This canopy closes the top of a palm-sized folding quadcopter and keeps its front arms on their hinges. With x aft from the nose tip and z up from the ground, the lower shell's rim lies at z 41.6 at the nose, 42.2 from x 30 to 64, 44.2 at 67.5, 43.1 at 84 and 39.4 at x 115.2, and is 54.6 mm wide at x 54, 35 at 65, 34.5 at 98 and 31 at 115.2, with walls 1 mm thick; towers for 1.7 mm screws from below end at z 37, at (16.5, ±19) and (107.2, ±5.8). Hinge posts at (47.5, ±23) have 3.7 mm bores down to z 38.8 and a 1.7 mm screw each from below, their knuckles end at z 42 and each arm lifts with 0.43 N at 72 mm; a 9.3 mm button with an 11.3 mm flange, top at z 46.3, stands at x 58, leads reach z 45.8 over a warm board with a status lamp, and 300,000 are needed yearly.

A thin cover with this many fixings, 300,000 times a year, is a moulding. ABS is tough enough, at 1.1 mm over the top and 1 mm at the sides. The mould parts along the rim, and everything inside hangs straight down from the roof.

Four bosses with 1.35 mm pilot holes meet the towers at z 37. At each hinge a 3.5 mm spigot enters the post down to z 38.8 and takes its screw. Crossed ribs, 8 mm over their ends, stop 0.04 mm above the knuckle and resist the arm's 0.43 x 72 = 31 N mm.

The button's hole is 9.6 mm wide. Its rim ends at z 46.7, 0.4 mm above the flange, so the canopy never holds the button down. Six vents of 5.5 x 3.4 mm let warm air out, and three slits 1.4 mm wide show the lamp. The spigots, with 0.1 mm of play all round, locate the canopy sideways. Four small lips hang inside the rear rim, 0.45 mm clear of the lower shell's walls at x 72 and 0.3 mm at x 90.5; they only stop those walls from being squeezed further in.

The model, in build123d:

```python
"""Top shell."""

import math
from functools import cache
from build123d import *

WALL, RIB, STOUT_RIB, DRAFT, LEAST_DRAFT = 1.0, 0.9, 1.2, 0.7, 0.55
PLAY = 0.1
FAR = 200
LARGE_SCREW = dict(d=1.7, length=5, head=3.2, high=1.41, pilot=1.35, clear=1.9, bore=3.5, boss=3.4, tower=5.3)
PILOT_DEPTH = 4.6
DECK_Z = 30.8
NOSE_SEAM, WINDOW_TOP = 41.6, 42.2
SHOULDER_X = 54.4
HEAD_HALF = 27.3
WAIST_HALF = 17.8
TAIL_X = 115.2
HEAD = [(0, 0), (0.4, 8), (1.6, 15), (4.3, 19.3), (8.5, 21.7), (15, 24), (25, 26), (38, 27.1), (SHOULDER_X, HEAD_HALF)]
SHOULDER_END = (64.6, 16.3)
BROW_RAKE = 0.6
WAIST = [(56, WAIST_HALF), (98, 17.5, 60), (TAIL_X, 15.4, 3)]
CROWN = [(-4, 43.9), (8, 45.9), (20, 47.5), (32, 48.4), (44, 48.85), (56, 48.8), (68, 48.3), (80, 47.4), (92, 46.2), (104, 44.6), (118, 42.3)]
CROWN_DROP = [(8.5, 0.3), (11, 1.4), (20, 2.7), (30, 5.9)]
CANOPY, BROW_R, FLANK_R = 1.1, 1.4, 0.6
SEAM = [(-20, NOSE_SEAM), (11, NOSE_SEAM), (30, WINDOW_TOP), (64, WINDOW_TOP), (67.5, 44.2), (84, 43.1), (105, 40.6), (135, 37)]
BUTTON_X = 58
BUTTON_D = 9.3
BUTTON_SEAT = 46.3
BUTTON_LIFT = 0.4  # free play over the switch, so that the shells never hold it down
VENT_X, VENT_PITCH, VENT_SIZE, VENT_Y = 77, 9, (5.5, 3.4), 14.2
LIGHT_SLITS = [(83, 0, 13, 0), (69, 4.2, 6, -40), (69, -4.2, 6, 40)]  # x, y, length, angle
SHELL_SCREWS = [(16.5, 19), (16.5, -19), (107.2, 5.8), (107.2, -5.8)]  # x, y of the bosses over the lower shell's towers
TOWER_TOP = 37
LIP_X = (72, 90.5)
NECK_Z = (1.3, 9.5)
POST_D = 5.9
SOCKET_Z = 6.3
SPIGOT_BOSS_D = 3.5
KEEPER_SPAN = 8
END_PLAY = 0.04
FRONT_HINGE, FRONT_SPLAY, FRONT_SWING = (47.5, 23, 32.5), 2.1, 126
REAR_HINGE, REAR_SPLAY, REAR_SWING = (103.6, 22, 9), 5.6, 115
CORNERS = {
    "front left": ((FRONT_HINGE[0], -FRONT_HINGE[1], FRONT_HINGE[2]), -FRONT_SPLAY, 1, FRONT_SWING, (20, 1, -2)),
    "front right": (FRONT_HINGE, FRONT_SPLAY, -1, FRONT_SWING, (-5, 2, -1)),
    "rear left": ((REAR_HINGE[0], -REAR_HINGE[1], REAR_HINGE[2]), 180 + REAR_SPLAY, -1, REAR_SWING, (-5, 0, -3)),
    "rear right": (REAR_HINGE, 180 - REAR_SPLAY, 1, REAR_SWING, (5, 3, 0)),
}
FRONT = list(CORNERS)[:2]
SIDES = (-1, 1)
CUT, KEEP = Mode.SUBTRACT, Mode.INTERSECT


def lean(height, draft=DRAFT):
    return abs(height) * math.tan(math.radians(draft))


def rect(x0, x1, y0, y1, r=0):
    return [(x0, y0, r), (x1, y0, r), (x1, y1, r), (x0, y1, r)]


def pane(x, y, length, width, r=0):
    return rect(x - length / 2, x + length / 2, y - width / 2, y + width / 2, r)


def both_sides(half):
    return [(x, -y, *r) for x, y, *r in half] + half[::-1]


def outline(corners, z=0, grow=0):
    """A polygon of (x, y[, corner radius]) at height z, grown all round."""
    points = [Vector(c[0], c[1], z) for c in corners]
    turn = math.copysign(1, sum(a.cross(b).Z for a, b in zip(points, points[1:] + points[:1])))
    bends = []
    for k, (point, corner) in enumerate(zip(points, corners)):
        come, go = (point - points[k - 1]).normalized(), (points[(k + 1) % len(points)] - point).normalized()
        point += (come + go).cross(Vector(0, 0, turn)) * (grow / (1 + come.dot(go)))
        if len(corner) < 3 or not corner[2]:
            bends.append([point])
            continue
        radius = max(corner[2] + grow * turn * math.copysign(1, come.cross(go).Z), 0.1)
        half = math.acos(come.dot(go)) / 2
        reach, sag = radius * math.tan(half), radius * (1 / math.cos(half) - 1)
        bends.append([point - come * reach, point + (go - come).normalized() * sag, point + go * reach])
    edges = []
    for bend, following in zip(bends, bends[1:] + bends[:1]):
        edges += [Edge.make_three_point_arc(*bend)] if len(bend) == 3 else []
        edges.append(Edge.make_line(bend[-1], following[0]))
    return Wire(edges)


def prism(corners, z0, z1, draft=DRAFT, grow=0, on=Plane.XY):
    """The outline at z0, narrowing by the draft toward z1."""
    if not draft:
        return on * Solid.extrude(Face(outline(corners, z0, grow)), (0, 0, z1 - z0))
    return on * Solid.make_loft([outline(corners, z0, grow), outline(corners, z1, grow - lean(z1 - z0, draft))], ruled=True)


def peg(x, y, d, z0, z1, draft=DRAFT, on=Plane.XY):
    """A round boss or hole, d across at z0, narrowing by the draft toward z1."""
    base = Plane((x, y, z0), x_dir=(1, 0, 0), z_dir=(0, 0, z1 - z0))
    if not draft:
        return on * Solid.make_cylinder(d / 2, abs(z1 - z0), base)
    return on * Solid.make_cone(d / 2, d / 2 - lean(z1 - z0, draft), abs(z1 - z0), base)


def turned(profile, x=0, y=0):
    """A closed profile of (radius, z), revolved about the upright through x, y."""
    return Pos(x, y) * Solid.revolve(Face(Wire.make_polygon([(r, 0, z) for r, z in profile])), 360, Axis.Z)


def under_side_line(line, drop=0):
    """All that lies under a line of (x, z), right across."""
    return prism([(x, z - drop) for x, z in line] + [(line[-1][0], -FAR), (line[0][0], -FAR)], -FAR, FAR, 0, on=Plane.XZ)


def pilot(x, y, screw, mouth, way=1, depth=PILOT_DEPTH):
    """Hole for a thread-forming screw, with its lead-in."""
    r, taper = screw["pilot"] / 2, lean(depth, LEAST_DRAFT) / 2
    return turned([(0, mouth), (r + 0.15, mouth), (r + taper, mouth + way * 0.3), (r - taper, mouth + way * depth), (0, mouth + way * depth)], x, y)


def hinge_keeper(hinge, top, step=0):
    """A boss whose spigot enters the post, with crossed ribs that keep the knuckle down; and its pilot hole.
    With a step the ribs enter the knuckle and centre it before the post comes."""
    x, y, z = hinge
    spans = [(KEEPER_SPAN, top, z + NECK_Z[1] + END_PLAY, LEAST_DRAFT)] + ([(POST_D - PLAY, z + NECK_Z[1] + 0.1, z + NECK_Z[1] - step, 8)] if step else [])
    ribs = [prism(pane(x, y, *size), *levels) for span, *levels in spans for size in ((span, STOUT_RIB), (STOUT_RIB, span))]
    boss = peg(x, y, SPIGOT_BOSS_D + 2 * lean(top - z - NECK_Z[1], LEAST_DRAFT), top, z + SOCKET_Z, LEAST_DRAFT)
    return boss + ribs, pilot(x, y, LARGE_SCREW, z + SOCKET_Z, depth=5.4)


def head_outline(z, side, nose, rear):
    """The head at height z, drawn in at its sides, nose and shoulders."""
    half = [(x + nose * (1 - x / SHOULDER_X), y * (1 - side / HEAD_HALF)) for x, y in HEAD]
    slope = (SHOULDER_END[0] - SHOULDER_X) / (HEAD_HALF - SHOULDER_END[1])
    half[-1] = (SHOULDER_X + side * slope - rear * math.hypot(1, slope), half[-1][1])
    end_x, end_y = SHOULDER_END[0] - rear * math.hypot(1, slope), SHOULDER_END[1]
    front = [Vector(x, -y, z) for x, y in half[:0:-1]] + [Vector(x, y, z) for x, y in half]
    run = [0]
    for a, b in zip(HEAD, HEAD[1:]):
        run.append(run[-1] + math.dist(a, b))
    back = [front[-1], Vector(end_x + 3 * slope, end_y - 3, z), Vector(end_x + 3 * slope, 3 - end_y, z), front[0]]
    curve = Edge.make_spline(front, parameters=[-s for s in run[:0:-1]] + run)
    return Wire([curve, *(Edge.make_line(a, b) for a, b in zip(back, back[1:]))])


@cache
def brow(wall=0):
    """The head over the seam."""
    levels = [head_outline(z, wall + (z - WINDOW_TOP) * 0.06, (z - NOSE_SEAM) * BROW_RAKE + wall * math.hypot(1, BROW_RAKE), wall + (z - WINDOW_TOP) * 0.06) for z in (38, 51)]
    return Solid.make_loft(levels, ruled=True)


@cache
def crown(drop=0):
    """All that lies under the canopy: a raised spine between two falling flanks."""
    sections = []
    for x, top in CROWN:
        right = [Vector(x, y, top - drop - fall) for y, fall in CROWN_DROP]
        left = [Vector(x, -p.Y, p.Z) for p in right]
        base = [right[3], Vector(x, right[3].Y, top - 25), Vector(x, left[3].Y, top - 25), left[3]]
        sections.append(Wire([
            Edge.make_three_point_arc(*left[:0:-1]), Edge.make_line(left[1], left[0]), Edge.make_three_point_arc(left[0], (x, 0, top - drop), right[0]),
            Edge.make_line(right[0], right[1]), Edge.make_three_point_arc(*right[1:]), *(Edge.make_line(a, b) for a, b in zip(base, base[1:]))]))
    return Solid.make_loft(sections)


def waist(wall=0):
    return prism(both_sides(WAIST), DECK_Z, 52, grow=-wall)


with BuildPart() as room:
    add([brow(WALL), waist(WALL)])
    add(crown(CANOPY), mode=KEEP)
    add([peg(x, y, LARGE_SCREW["boss"] + 0.4, 52, TOWER_TOP) for x, y in SHELL_SCREWS], mode=CUT)
    add(peg(BUTTON_X, 0, BUTTON_D + 2.6, 52, BUTTON_SEAT + BUTTON_LIFT), mode=CUT)
with BuildPart() as shell:
    add([brow(), waist()])
    add(crown(), mode=KEEP)
    forehead = min((face for face in shell.faces() if face.center().Z > DECK_Z + 8), key=lambda face: face.normal_at().X)
    fillet([edge for edge in forehead.edges() if edge.bounding_box().min.Z > WINDOW_TOP], BROW_R)
    rim = [edge for edge in shell.edges() if edge.center().X > SHOULDER_X + 2 and edge.bounding_box().min.Z > DECK_Z + 9]
    fillet([edge for edge in rim if abs(edge.center().Y) > CROWN_DROP[1][0] + 0.5], FLANK_R)
    add(under_side_line(SEAM), mode=CUT)
    add(room.part, mode=CUT)
    for x, y in SHELL_SCREWS:  # screw bosses
        add(peg(x, y, LARGE_SCREW["boss"] + 0.2, NOSE_SEAM + 1, TOWER_TOP))
        add(pilot(x, y, LARGE_SCREW, TOWER_TOP), mode=CUT)
    for corner in FRONT:
        keeper, hole = hinge_keeper(CORNERS[corner][0], BUTTON_SEAT)
        add(keeper & crown(CANOPY / 2))
        add(hole, mode=CUT)
    for x in LIP_X:  # lips that hang inside the lower shell's walls
        add([prism(pane(x, side * (WAIST_HALF - 2.2), 2.4, RIB), 45.2 - (x - LIP_X[0]) * 0.07, 41) for side in SIDES])
    add(peg(BUTTON_X, 0, BUTTON_D + 3 * PLAY, BUTTON_SEAT - 1, 52, 0), mode=CUT)
    with BuildSketch(Plane.XY.offset(40)):
        with Locations((VENT_X + VENT_PITCH, 0)), GridLocations(VENT_PITCH, 2 * VENT_Y, 3, 2):
            RectangleRounded(*VENT_SIZE, 0.5)
        for x, y, length, angle in LIGHT_SLITS:
            with Locations((x, y)):
                SlotOverall(length, 1.4, rotation=angle)
    extrude(amount=12, mode=CUT)

result = shell.part
```
